We're after the handle of a small toy hammer, for tapping pegs in and prising them out.

Datum: the flat side of the head, where the handle enters. There is a blind bore, 15 mm across and 18 deep, and the joint must never come loose. The bore's axis is 23 mm from the striking face, and the handle must stay well inside that, so that fingers and work don't meet. The head is 36 mm wide there.

A child's whole fist should fit on it. When prising, the child pulls sideways with up to 30 N, as far as 100 mm from the head. Light blows, many of them. It will be dropped and chewed, so the finish must suit toys. Number needed: 20,000 a year.

The joint sees the worst of it: 30 N at 100 mm bends the tenon with 3 N m. At 14.9 mm diameter that is 3000 / (π × 14.9³ / 32) = 9 MPa, comfortable for beech with straight grain along the axis. So tenon and grip are turned as one piece.

The tenon is 0.1 mm under the bore for glue and 17 long, 1 mm short of the bottom, so the shoulder closes on the head first. A 1 mm chamfer leads it in.

The grip is 24 mm across and 110 long, which takes a child's fist with room to spare. Its side lies 11 mm inside the striking face. The shoulder is left square to sit flat against the head, and the butt is rounded 3.5 mm for palms and falls. Paint covers the grip, and the tenon is masked so that the glue meets bare wood.

The part in CadQuery (millimetres):

```python
"""Hammer handle."""

import cadquery as cq

GLUE_GAP = 0.1
LEAD_IN = 1
HANDLE_D = 24
HANDLE_R = 3.5
HAMMER_L = 110
SOCKET_D = 15
EYE_L = 18
TENON_L = EYE_L - LEAD_IN
SHANK_D = SOCKET_D - GLUE_GAP

handle = (
    cq.Workplane("XY")
    .circle(HANDLE_D / 2)
    .extrude(-HAMMER_L)
    .faces("<Z")
    .edges()
    .fillet(HANDLE_R)
    .faces(">Z")
    .workplane()
    .circle(SHANK_D / 2)
    .extrude(TENON_L)
    .faces(">Z")
    .edges()
    .chamfer(LEAD_IN)
)

result = handle
```
